A controller's sheet-metal lid has to be held to the case floor along its front and rear panels. Design the piece that joins them; each case takes two, so 400 a year.

Measure from the floor's top at the middle of the panel's inner face. The panel, 1.2 mm thick, has 4.2 mm holes for 6-32 screws 81 mm to either side and 7.7 mm up. The 3 mm floor has 3.5 mm holes for M3 screws 60 mm to either side, 3 mm in from the panel at the rear and 3.3 mm at the front.

The lid swings down from above, and its lower edge passes within 0.3 mm of the piece at the front. Posts stand 6.1 mm in from the rear panel, and circuit boards lie 18 mm or more above the floor. Pushing in the mains cord presses the panel inwards on the piece with about 40 N. It must not be possible to fit it upside down.

Two sets of screws at right angles call for a solid bar with threads both ways. A 6 × 15 mm aluminium section fits between posts and panel and under the boards. It is sawn to 178 mm from bevelled bar, then drilled and tapped in a jig.

The top edges are bevelled 2 mm over 5 mm of height, so they lead the lid's edge down past the face. The 6-32 holes go right through, which gives 6 mm of thread, 1.7 diameters. The M3 holes are blind from below, with 6 mm of thread, so the bar cannot be screwed down the other way up. The two sets are 21 mm apart along the bar and do not meet.

If the panel presses with 40 N at the top of the flat face, 10 mm up, the bar tips about its 3 mm half-width: 40 × 10 / 3 = 133 N on the M3 screws. Even one of them carries that easily.

CAD program (build123d, mm):

```python
"""Cover rail. The origin is the middle of its underside: 3 mm in from the panel's inner face at the rear, 3.3 mm at the front."""

from build123d import *

NO6 = 3.5
COVER_SCREW_X, COVER_SCREW_H = (-81, 81), 7.7
RAIL_L, RAIL_T, RAIL_H, RAIL_SCREW_X, RAIL_THREAD = 178, 6, 15, (-60, 60), 6
RAIL_BEVEL = (2, 5)  # wide and high: leads the cover's edge down

with BuildPart() as rail:
    with BuildSketch(Plane.YZ):
        Polygon((0, 0), (RAIL_T / 2, 0), (RAIL_T / 2, RAIL_H - RAIL_BEVEL[1]), (RAIL_T / 2 - RAIL_BEVEL[0], RAIL_H), (0, RAIL_H), align=None)
        mirror(about=Plane.YZ)
    extrude(amount=RAIL_L / 2, both=True)
    with Locations([(x, 0) for x in RAIL_SCREW_X]):  # blind, so that it goes on only this way up
        Hole(1.5, RAIL_THREAD)
        Hole(1.25, RAIL_THREAD + 2)
    with Locations(Plane.XZ), Locations([(x, COVER_SCREW_H) for x in COVER_SCREW_X]):
        Hole(NO6 / 2)

result = rail.part
```
